This axle carries and drives one wheel of a powered wheelchair. Measure from the inboard face of its outer bearing, outboard positive. That bearing is 20 mm in bore and 12 mm wide; a 20 mm lip seal runs at 15 to 22 mm. The wheel's hub, bore 17 mm with a 5 mm keyway, sits from 27.8 to 61.8 mm and must be held endways. The wheel's middle is at 71 mm; its slanted rollers can take the load up to 23 mm to either side of that. The inner bearing, bore 17 mm, lies at −69.5 to −62.5 mm. Between the bearings slides a gear of 22 mm bore, driven by a 6 mm cross pin at −54.8 mm. A spring, 28 mm outside and 24 mm inside, pushes it inboard from a seat at −7.5 mm. Bumps bring 1,320 N at the wheel; braking adds 31 N m of torque and as much bending. We need 80 a year.

The wheel overhangs, so bending rules. From the step down to 17 mm it is 43.2 mm to the wheel's middle, and 23 mm more to a roller loaded at its outboard end: 1,320 N × 66.2 mm = 87 N m. Braking adds 31 N m: 118 N m, or 245 MPa. 42CrMo4 leaves room for the keyway and the sharp step, and its surface can be hardened where the seal runs.

It is turned from bar, largest in the middle, so everything goes on from the two ends. A 28 mm collar backs the spring, with a 25 mm shoulder beside it for the outer bearing. The gear slides on 21.96 mm. Bearing seats are ground 0.01 mm over size, for pressing on at the bench.

The cross pin's hole is reamed. An M5 thread from the inboard end runs down to it, so a set screw locks the pin.

The outboard end stops 0.6 mm short of the hub's face. A washer under an M6 screw therefore clamps the hub against the 20 mm shoulder, not the axle's own end.

The part in CadQuery (millimetres):

```python
"""Axle, along z, with its outboard end up. The outer bearing's inboard face, from which the brief measures, lies at z = 18."""

import math
import cadquery as cq

ROLLER_ANGLE = 45
FINGER_AT = 30.5
STAR_T, STAR_BEND_R = 3, 4.5
FINGER_EYE = 9
HUB_FLANGE = 12
HUB_L = 34
AXLE_D = 17
SIN45 = math.sin(math.radians(ROLLER_ANGLE))
WHEEL_HALF = round(STAR_T + STAR_BEND_R + (FINGER_AT + FINGER_EYE - STAR_BEND_R - STAR_T / 2) * SIN45, 1)
WHEEL_V = 89
CASE_INNER = -44.5
OUTER_BEARING_V = 18
GEAR_V = -33.8
GEAR_SEAT_D = 22
DRIVE_PIN_D = 6
CLUTCH_SPRING_D = 28
CLUTCH_SEAT_V = 10.5
TIGHT = 0.01  # a journal is this much over its ball bearing's bore, and is pressed in on the bench
METRIC = {5: (0.8, 4.2), 6: (1, 5)}  # pitch and tapping drill
LEAD_IN = 0.4  # chamfer at the mouth of each reamed or bored hole
KEYWAYS = {5: 3}  # DIN 6885: depth in the shaft


def stepped(steps, lead=0.5):
    """A shaft's profile from (diameter, from, to), with a chamfer at each end."""
    points = [(d / 2, z) for d, low, high in steps for z in (low, high)]
    (r0, z0), (r1, z1) = points[0], points[-1]
    return [(r0 - lead, z0), (r0, z0 + lead), *points[1:-1], (r1, z1 - lead), (r1 - lead, z1)]


def tapped(plane, z, size, depth):
    """The cutter for a tapped hole that starts at z on the axis and runs along the plane's normal."""
    pitch, drill_d = METRIC[size]
    mouth = cq.Workplane(plane, origin=(0, 0, z))
    return mouth.circle(drill_d / 2).extrude(depth + 3 * pitch).union(mouth.circle(size / 2).extrude(depth))


HUB_V = WHEEL_V - WHEEL_HALF - HUB_FLANGE
AXLE_END = HUB_V + HUB_L - 0.6
AXLE_START = CASE_INNER - 7
AXLE_STEPS = [
    (17 + TIGHT, AXLE_START, CASE_INNER),
    (20, CASE_INNER, CASE_INNER + 1),
    (GEAR_SEAT_D - 0.04, CASE_INNER + 1, CLUTCH_SEAT_V),
    (CLUTCH_SPRING_D, CLUTCH_SEAT_V, OUTER_BEARING_V - 2),
    (25, OUTER_BEARING_V - 2, OUTER_BEARING_V),
    (20 + TIGHT, OUTER_BEARING_V, HUB_V),
    (AXLE_D - 0.02, HUB_V, AXLE_END),
]
KEY_W, KEY_L = 5, 25
DRIVE_PIN_V = GEAR_V - DRIVE_PIN_D / 2

axle = (
    cq.Workplane("XZ")
    .polyline([(0, AXLE_START), *stepped(AXLE_STEPS), (0, AXLE_END)])
    .close()
    .revolve(360, (0, 0, 0), (0, 1, 0))
)

keyway = (
    cq.Workplane("YZ", origin=(AXLE_D / 2 - KEYWAYS[KEY_W], 0, HUB_V + HUB_L / 2))
    .slot2D(KEY_L, KEY_W, 90)
    .extrude(KEY_W)
)
axle_hole = tapped("XY", AXLE_END, 6, 16).rotate((0, 0, AXLE_END), (1, 0, AXLE_END), 180)
pin_lock_hole = tapped("XY", AXLE_START, 5, DRIVE_PIN_V - AXLE_START)

drive_pin_hole = (
    cq.Workplane("YZ", origin=(GEAR_SEAT_D / 2, 0, DRIVE_PIN_V))
    .circle(DRIVE_PIN_D / 2)
    .extrude(-GEAR_SEAT_D)
)
drive_pin_lead = cq.Workplane(
    obj=cq.Solid.makeCone(
        DRIVE_PIN_D / 2 + LEAD_IN,
        DRIVE_PIN_D / 2 - LEAD_IN,
        2 * LEAD_IN,
        cq.Vector(GEAR_SEAT_D / 2, 0, DRIVE_PIN_V),
        cq.Vector(-1, 0, 0),
    )
)

result = axle.cut(keyway).cut(axle_hole).cut(pin_lock_hole).cut(drive_pin_hole).cut(drive_pin_lead)
```
